Here is the joint piece between a drone's arm tube and its folding hinge. Datum: the pivot axis, with the arm open.

- Fork: cheeks 24.2 mm apart, with a 0.5 mm friction washer on each side. The pin is 5.06 mm. The fork's web is 5.5 mm inboard, with a 16 mm lead hole centred 12 mm above the pivot. A plate lies 34 mm above the pivot.
- Tube: 28 mm outside. Its axis passes 12 mm above the pivot and rises 4° outward. Its angle about its own axis must be fixed; it has a 2.2 mm hole 14 mm from its end.
- Latch: needs an upright 6 x 22 mm dowel, 8 mm outboard, with its top 44.3 mm above the pivot.
- Three leads, up to 3.2 mm thick, run from web to tube.

The arm folds down 90°. The rotor lifts with 50 N, 469 mm out, and the web must stop the arm there without play. A 100 N push down puts 1,150 N on the dowel. Outdoors; 1,200 a year.

Lift turns the arm's root against the web, so I put the stop as high as the plate allows. A tongue 23 mm wide rises 33 mm above the pivot. Its back takes two M4 screws, 28 mm up and clear of the lead hole. Their heads carry 23.4 N m / 28 mm = 840 N, and shims under them take out the play. The tongue itself stands 4.5 mm off the web, so it can't pinch the leads, which pass through a 14 mm bore.

The dowel is pressed 10.7 mm into the tongue's top. The eye leaves 2.45 mm of metal round the pin; at 1,155 N that is about 10 MPa.

The tube enters a 28.1 mm bore, 47 mm deep, in a 32 mm sleeve. A slit and one M3 pinch screw clamp it, and an M2 set screw in the tube's hole fixes its angle.

The bore, tongue and hinge must be true to each other, so the piece is milled from one block of 6061.

The model, in OpenSCAD:

```openscad
// Arm socket. x runs outward along the tube's axis, which rises 4 degrees when the arm is open; the pivot lies 12 mm below the origin.

$fn = 96;
eps = 0.01;

m3_clear = 3.4;
plate_t = 3;
plate_gap = 40;
lower_z = 492;
floor_z = lower_z + plate_t;
upper_z = floor_z + plate_gap;
roof_z = upper_z + plate_t;
cheek_gap = 24;
pivot_r = 176;
pivot_z = 501;
pivot_d = 5.1;  // the pin's M5 thread passes the reamed holes
stop_gap = 5.5;
cable_bore = 14;
dihedral = 4;
axis_rise = 12;  // the tube's axis passes above the pivot
stop_screw = [4, 8];
stop_tap = 9;
stop_shim = [8, 4.1, 0.5];
stop_screws = [[-7, 28], [7, 28]];  // beside and above the pivot
tongue_back = stop_gap - stop_screw[0] - stop_shim[2];
tongue_top = 33;
tongue_front = 13;
eye_r = 5;
eye_blend = 5.5;
friction_washer = [10, 5.2, 0.5];
tongue_w = cheek_gap - 2 * friction_washer[2];
catch_r = 184;
catch_hole = 5.98;
catch_len = 22;
latch_roof = 5.5;
latch_lock = 1.8;
catch_depth = catch_len - (roof_z + latch_roof + latch_lock - pivot_z - tongue_top);
sleeve_d = 32;
sleeve_bore = 28.1;
keel_w = 13;
keel_blend = 6.5;
lug_drop = 25;
lug_len = 8;
lug_blend = 5.5;
pinch_drop = 21;
slit_w = 1.5;
slit_saw_r = 20;
slit_drop = 32;
locator_back = 14;
locator_d = 2;
socket_mouth = 69;
socket_len = 50;
socket_bore = 47;
socket_lugs = [9];
socket_slit = 16;
tube_from = socket_mouth - socket_bore;
socket_locator = tube_from + locator_back;

// The point r out along a direction.
function polar(r, angle) = r * [cos(angle), sin(angle)];

// The sleeve and its keel, seen along the tube.
module clamp_section() {
    offset(r = -keel_blend) offset(delta = keel_blend) {
        circle(d = sleeve_d);
        translate([-keel_w / 2, -lug_drop]) square([keel_w, lug_drop]);
    }
}

// What is cut from the keel before, between and behind the lugs, seen from the side.
module keel_gaps(length, lugs, run_out) {
    ends = [-20, for (x = lugs, s = [-1, 1]) x + s * lug_len / 2, length + run_out];
    for (i = [0 : 2 : len(ends) - 1])
        if (ends[i + 1] > 0)
            offset(r = lug_blend) offset(delta = -lug_blend)
                translate([ends[i], -sleeve_d / 2 - 20])
                    square([ends[i + 1] - ends[i], 20]);
}

// A slit sleeve along +x with its mouth at the origin; the pinch screws go in from +y.
module clamp(length, depth, lugs, slit, run_out = 20) {
    difference() {
        rotate([90, 0, 90]) linear_extrude(length) clamp_section();
        rotate([90, 0, 0]) linear_extrude(sleeve_d, center = true)
            keel_gaps(length, lugs, run_out);
        rotate([90, 0, 90]) {
            translate([0, 0, -eps]) cylinder(d = sleeve_bore, h = depth + eps);
            translate([0, 0, -eps])
                cylinder(r1 = sleeve_bore / 2 + 0.5 + eps, r2 = sleeve_bore / 2, h = 0.5 + eps);
        }
        rotate([90, 0, 0]) linear_extrude(slit_w, center = true)
            hull()
                for (x = [-20, slit])
                    translate([x, -slit_drop]) circle(slit_saw_r);
        for (x = lugs)
            translate([x, 0, -pinch_drop]) {
                rotate([-90, 0, 0]) cylinder(d = m3_clear, h = keel_w);
                rotate([90, 0, 0]) cylinder(d = 3, h = keel_w);
            }
    }
}

module socket_pivot() {
    translate([0, 0, -axis_rise]) rotate([0, dihedral, 0]) children();
}

// A point of the tilted tongue, seen from the side.
function tilted(x, z) = [
    x * cos(dihedral) + z * sin(dihedral),
    z * cos(dihedral) - x * sin(dihedral) - axis_rise
];

// The socket's tongue from the side: a round eye, and a back that stands off the web, so that it can't pinch the leads.
module tongue_side() {
    front = socket_mouth - socket_len;
    drop = axis_rise - sleeve_d / 2;
    heel = polar(eye_r, atan2(drop, front) - acos(eye_r / norm([front, drop])));
    blend_x = -tongue_back - eye_blend;
    blend_z = sqrt(pow(eye_r + eye_blend, 2) - pow(blend_x, 2));
    difference() {
        union() {
            polygon([
                tilted(tongue_front, tongue_top),
                tilted(-tongue_back, tongue_top),
                tilted(-tongue_back, 0),
                heel - [0, axis_rise],
                [front, -sleeve_d / 2],
                [front, sleeve_d / 2 + 2]
            ]);
            translate([0, -axis_rise]) circle(eye_r);
            // the blend between the eye and the back
            translate([0, -axis_rise]) rotate(-dihedral)
                difference() {
                    polygon([[0, 0], [0, blend_z], [blend_x, blend_z]]);
                    translate([blend_x, blend_z]) circle(eye_blend);
                }
        }
        translate([0, -axis_rise]) circle(d = pivot_d);
    }
}

difference() {
    union() {
        rotate([90, 0, 0]) linear_extrude(tongue_w, center = true) tongue_side();
        translate([socket_mouth, 0, 0]) rotate([0, 0, 180])
            clamp(socket_len, socket_bore, socket_lugs, socket_slit);
    }
    translate([socket_locator, 0, 0]) cylinder(d = locator_d, h = sleeve_d / 2 + 1);
    translate([-10, 0, 0]) rotate([0, 90, 0])
        cylinder(d = cable_bore, h = 10 + tube_from + eps);
    socket_pivot() {
        translate([catch_r - pivot_r, 0, tongue_top - catch_depth])
            cylinder(d = catch_hole, h = catch_len);
        for (p = stop_screws)
            translate([-tongue_back - eps, p[0], p[1]]) rotate([0, 90, 0])
                cylinder(d = stop_screw[0], h = stop_tap + eps);
    }
}
```
